A robot's gripper has to be mounted on the arm's flange so that its tilt can be set in steps of 45° and then stays put. Datum: the flange face, x along the tool.
- Flange to ISO 9409-1-50-4-M6: Ø63, four M6 threads on Ø50 at 45°, Ø31.5 recess, Ø6 pin hole on the same circle.
- Gripper: 32 mm thick, and 53.9 mm wide up to 15.7 mm ahead of its tilt axis, where it starts to widen. Its back end is 29.5 mm behind that axis, and the two corners of its width there are rounded to a 5 mm radius. On each side it has an M6 thread on that axis and two Ø4 dowel holes, 10 mm before and behind it.
- Load: 2.3 kg, 203 mm beyond the tilt axis, plus the gripper's 0.7 kg.
- Keep it short, since length costs wrist torque.
- 20 a year.

Friction alone would let the gripper droop after a knock, so dowels hold the angle. The load gives 2.3 × 9.81 × 0.203 = 4.6 Nm, and the gripper brings it to about 5 Nm. Four dowels at 10 mm radius carry some 125 N each.

The bracket is a fork milled from one block of 6061-T6. Each cheek has a ring of eight 4.07 mm holes round a clearance hole for M6, and any opposite pair gives a 45° step. The cheeks are 4 mm thick, with 4 mm bosses outside, so each dowel has 8 mm of bearing length. The dowels are loose in these holes, so each M6 screw needs an 18 mm washer, which laps over them by 1 mm and keeps them in.

The gripper's back corner swings on √(29.5² + 16²) = 33.6 mm. With a 6 mm base plate, the axis at 40 mm leaves 0.4 mm, so the fork can hardly be shorter. The flange screws must have button heads: these are 3.3 mm high and clear the swing by 0.7 mm, but 6 mm cap heads would reach to 12 mm, and the gripper's back end is at 10.5 mm.

A 3 mm high pilot centres it in the flange's recess, and a reamed hole for a 6 mm dowel clocks it. The plate's corners are cut off by 15.5 mm to follow the round flange.

CAD program (CadQuery, mm):

```python
"""Gripper bracket."""

import cadquery as cq

PLAY = 0.04
TIGHT = 0.02
TOOL_CIRCLE = 50
TOOL_RECESS = 31.5
TOOL_PIN = 6
HAND_NECK = 27
BRACKET_PILOT, BRACKET_PLATE, BRACKET_HIGH, CHEEK, BOSS, BOSS_X, BOSS_D = 3, 6, 62, 4, 4, 40, 30
LOCK_R = 10
LOCK_HOLES = 8
LOCK_PLAY = (0.03, 0.07)
PIN = 4
CLEAR = {2: 2.4, 2.5: 2.9, 3: 3.4, 4: 4.5, 5: 5.5, 6: 6.6, 8: 9, 10: 11}

BOSS_FACE = HAND_NECK + CHEEK + BOSS


def bracket_side():
    r, top, corner = BOSS_D / 2, BRACKET_HIGH / 2, 5.5
    return (
        cq.Workplane("XZ")
        .moveTo(0, top)
        .lineTo(BRACKET_PLATE, top)
        .lineTo(BRACKET_PLATE, r + corner)
        .tangentArcPoint((BRACKET_PLATE + corner, r), relative=False)
        .lineTo(BOSS_X, r)
        .threePointArc((BOSS_X + r, 0), (BOSS_X, -r))
        .lineTo(BRACKET_PLATE + corner, -r)
        .tangentArcPoint((BRACKET_PLATE, -r - corner), relative=False)
        .lineTo(BRACKET_PLATE, -top)
        .lineTo(0, -top)
        .close()
    )


bracket_face = (
    cq.Workplane("XY")
    .box(BOSS_X + BOSS_D, 2 * (HAND_NECK + CHEEK), BRACKET_HIGH, centered=(False, True, True))
    .edges("|X")
    .chamfer((BRACKET_HIGH - BOSS_D) / 2 - 0.5)
)
bosses = cq.Workplane("XZ", origin=(BOSS_X, 0, 0)).circle((BOSS_D - 1) / 2).extrude(BOSS_FACE, both=True)
neck = (
    cq.Workplane("XY", origin=(BRACKET_PLATE, 0, 0))
    .box(BOSS_X + BOSS_D - BRACKET_PLATE, 2 * HAND_NECK, 2 * BRACKET_HIGH, centered=(False, True, True))
    .edges("|Z and <X")
    .fillet(3)
)
pilot = cq.Workplane("YZ").circle((TOOL_RECESS - PLAY) / 2).extrude(-BRACKET_PILOT)  # pilot and dowel to ISO 9409-1-50

# Flange screws and the flange's dowel
flange_screws = (
    cq.Workplane("YZ")
    .polarArray(TOOL_CIRCLE / 2, 45, 360, 4)
    .circle(CLEAR[6] / 2)
    .extrude(BRACKET_PLATE + 0.5)
)
flange_dowel = (
    cq.Workplane("YZ")
    .center(0, -TOOL_CIRCLE / 2)
    .circle((TOOL_PIN - TIGHT) / 2)
    .extrude(BRACKET_PLATE + 1)
)

# Pivot screws and the ring of dowel holes of the tilting mount
pivot_screws = cq.Workplane("XZ", origin=(BOSS_X, 0, 0)).circle(CLEAR[6] / 2).extrude(BOSS_FACE, both=True)
lock_ring = (
    cq.Workplane("XZ", origin=(BOSS_X, 0, 0))
    .polarArray(LOCK_R, 0, 360, LOCK_HOLES)
    .circle((PIN + LOCK_PLAY[1]) / 2)
    .extrude(BOSS_FACE, both=True)
)

result = (
    bracket_side()
    .extrude(HAND_NECK + CHEEK, both=True)
    .intersect(bracket_face)
    .union(bosses)
    .cut(neck)
    .union(pilot)
    .cut(flange_screws)
    .cut(flange_dowel)
    .cut(pivot_screws)
    .cut(lock_ring)
)
```
